Finger and thumb set a spectrophotometer's wavelength with this control, at one degree per nanometre, normally with under 200 N mm but with up to 500 N mm against the end stop. Heights are from the top of its shaft, which is 8 mm across with a flat 3 mm from the axis over the last 13 mm, and has an M3 thread in its end. The instrument's deck is 13.4 mm down at the axis and rises 4 degrees to the rear. A collar on it, 32 mm across, ends 8 mm down; liquid running over the deck must not get inside. A cap, 33 mm across and 2 mm thick, hides the screw. It has two hooks, 1.2 x 4 mm at 11 mm radius, which catch 4.9 mm below its underside. Expect 1,000 a year, wiped with ethanol.

Fine setting wants a large rim: at 42 mm across, one nanometre is 0.37 mm under the finger. Forty shallow flutes give grip, and 3 degrees of draft let the moulding leave its tool.

ABS is moulded hollow to avoid sink marks, and the skirt is about 2.4 mm thick under the flutes. A ledge all round for the cap, with a 31 mm recess inside it, would leave a ring 4.3 mm thick just below the cap's edge, which could sink visibly. The recess is therefore 34 mm across right down to the web, which leaves about 2.7 mm, and six ribs 1.5 mm wide carry the cap. None stands in line with a hook, so a blade can get under the cap there to prise it out. The skirt starts 11 mm below the shaft's top, so it hangs 3 mm over the collar with 2 mm of room round it. It clears the deck by about 1 mm at the rear.

A central hub grips the flatted shaft over 11 mm. At 500 N mm the pressure at the flat's edge is 3 x 500 / (11 x 2.65^2) = 19 MPa, about half of what ABS stands. The bore's draft raises it towards the top, so the joint needs a test. A 2 mm web rests on the shaft's end under the screw, and its underside is also the ledge for the cap's hooks, which pass through two slots. The cap lies on the ribs, 1.6 mm deep in its recess.

The model, in CadQuery:

```python
"""Knob. z = 0 is the skirt's lower edge, 11 mm below the shaft's top; z points up."""

from math import radians, sqrt, tan
import cadquery as cq


def slope(angle):
    return tan(radians(angle))


KNOB_D, KNOB_Z, KNOB_H, KNOB_DRAFT, FLUTES, CAP_D = 42, 113, 17.5, 3, 40, 34
CAP_Z = KNOB_H - 1.6
HOOK_R = 11
HOOK = (1.2, 4)
SHAFT_D = 8
PLAY = 0.05
SHAFT_FLAT = 3
SHAFT_TOP = 124

web = SHAFT_TOP - KNOB_Z


def shaft_outline(workplane, grow):
    r, x = SHAFT_D / 2 + grow, SHAFT_FLAT + PLAY + grow
    y = sqrt(r**2 - x**2)
    return workplane.moveTo(x, y).threePointArc((-r, 0), (x, -y)).close()


knob = (
    cq.Workplane("XY")
    .circle(KNOB_D / 2)
    .extrude(KNOB_H, taper=KNOB_DRAFT)
    .faces(">Z")
    .edges()
    .fillet(1.5)
)

flute = (
    cq.Workplane("XY")
    .cylinder(2 * KNOB_H + 2, 1.2)
    .rotate((0, 0, 0), (0, 1, 0), -KNOB_DRAFT)
    .val()
)
flutes = (
    cq.Workplane("XY")
    .polarArray(KNOB_D / 2 + 0.6, 0, 360, FLUTES)
    .eachpoint(lambda loc: flute.moved(loc))
)
knob = knob.cut(flutes)

groove = (
    cq.Workplane("XZ")
    .polyline([(6.3, 0), (KNOB_D / 2 - 3, 0), (KNOB_D / 2 - 3.6, web), (6.5, web)])
    .close()
    .revolve(360, (0, 0, 0), (0, 1, 0))
)
cap_seat = (
    cq.Workplane("XZ")
    .polyline([
        (0, web + 2),
        (CAP_D / 2 - 0.1, web + 2),
        (CAP_D / 2, CAP_Z),
        (CAP_D / 2, KNOB_H),
        (0, KNOB_H),
    ])
    .close()
    .revolve(360, (0, 0, 0), (0, 1, 0))
)
# Six ribs carry the cap; none is in line with a hook, where the cap is prised out
ribs = (
    cq.Workplane("XY")
    .workplane(offset=web + 2)
    .polarArray(CAP_D / 2, 30, 360, 6)
    .rect(3, 1.5)
    .extrude(CAP_Z - web - 2, taper=1)
)
knob = knob.cut(groove).cut(cap_seat.cut(ribs))

shaft = shaft_outline(cq.Workplane("XY"), web * slope(0.6))
shaft = shaft_outline(shaft.workplane(offset=web), 0).loft()
screw = cq.Workplane("XY").circle(1.7).extrude(KNOB_H)
knob = knob.cut(shaft).cut(screw)

hook_x = HOOK_R + 0.05 - (HOOK[0] + 1) / 2
hooks = (
    cq.Workplane("XY")
    .pushPoints([(hook_x, 0), (-hook_x, 0)])
    .rect(HOOK[0] + 1, HOOK[1] + 0.6)
    .extrude(KNOB_H)
)

result = knob.cut(hooks)
```
